This plate closes the frame of a manual wire stripper and carries the screw that sets the blade's depth. Positions are from the centre of its underside.

Requirements:
- It rests on two uprights, each 13 mm thick and 80 mm deep, with inner faces 64 mm apart.
- Each upright has a central guideway in its inner face, 28 wide and 3 deep, open at the top. The plate must locate both uprights by these.
- The uprights have M6 threads at x ±38.5, y ±21, for M6 x 25 cap screws, whose heads must not stand proud.
- An M12 x 1.75 depth screw passes through the centre and pushes up with 800 N. A lock nut, 18 mm across flats, tightens on the upper face.
- The blade carrier stops against the underside.
- Front and rear guards are each held by an M4 x 12 screw at x 0, 9 mm up, through 3 mm of guard.

The depth screw decides the thickness. At 18 mm, plus a 1 mm spigot below, the M12 thread is 19 mm long, about 1.6 diameters, which suits a thread in aluminium that is turned often. Strength is no issue: 800 N over the 77 mm between screw rows gives 15.4 N m, or 4 MPa beside the thread.

The spigot is 70 x 27.96 mm, so it touches both guideways' floors and fits their flanks with 0.04 mm of play. One feature thus sets the uprights' spacing and lines up their slides. Its 2 mm corners clear the guideways' inner corners.

Four counterbores, 11 mm wide and 7 deep, sink the M6 heads and leave 11 mm under them, so that 14 mm of each screw enters the upright. The guards' M4 threads are 11 mm deep in the front and back edges.

I mill it from 6061-T6 bar and finish the spigot in one pass.

The model, in build123d:

```python
"""Top plate."""

from build123d import *

PITCH = {4: 0.7, 5: 0.8, 6: 1, 8: 1.25, 12: 1.75}  # ISO metric coarse
CORE = {4: 3.3, 5: 4.2, 6: 5, 8: 6.8, 12: 10.2}  # tap drills
FRAME_D = 80
INSIDE = 64
SIDE_T = 13
TOP_T = 18
FRAME_W = INSIDE + 2 * SIDE_T
BOLT_X, BOLT_Y = INSIDE + SIDE_T, 42  # M6 frame screws
BOLT_HOLE = 6.6
BOLT_SINK_D = 11
BOLT_SINK = 7
FIT = 0.04  # play of a running or slip fit
WAY_DEPTH = 3  # of guideway
WAY_W = 28
WAY_SPAN = INSIDE + 2 * WAY_DEPTH
SPIGOT_W, SPIGOT_H, SPIGOT_R = WAY_W - FIT, 1, 2  # the guideways' floors and flanks locate on it
GUARD_THREAD = 11
UPWARD = (Align.CENTER, Align.CENTER, Align.MIN)
DOWNWARD = (Align.CENTER, Align.CENTER, Align.MAX)


def drilled(d, thread):
    """Depth of the drilled hole under a blind thread."""
    return thread + 3 * PITCH[d]


def tapped(d, thread, at, out):
    """Cuts a blind thread at a point of the face that looks toward out."""
    with Locations(Plane(at, z_dir=out)):
        Cylinder(d / 2, thread, align=DOWNWARD, mode=Mode.SUBTRACT)
        Cylinder(CORE[d] / 2, drilled(d, thread), align=DOWNWARD, mode=Mode.SUBTRACT)


with BuildPart() as plate:
    Box(FRAME_W, FRAME_D, TOP_T, align=UPWARD)
    with BuildSketch():
        RectangleRounded(WAY_SPAN, SPIGOT_W, SPIGOT_R)
    extrude(amount=-SPIGOT_H)
    Hole(12 / 2)
    with Locations((0, 0, TOP_T)), GridLocations(BOLT_X, BOLT_Y, 2, 2):
        CounterBoreHole(BOLT_HOLE / 2, BOLT_SINK_D / 2, BOLT_SINK)
    for way in (-1, 1):
        tapped(4, GUARD_THREAD, (0, way * FRAME_D / 2, TOP_T / 2), (0, way, 0))

result = plate.part
```
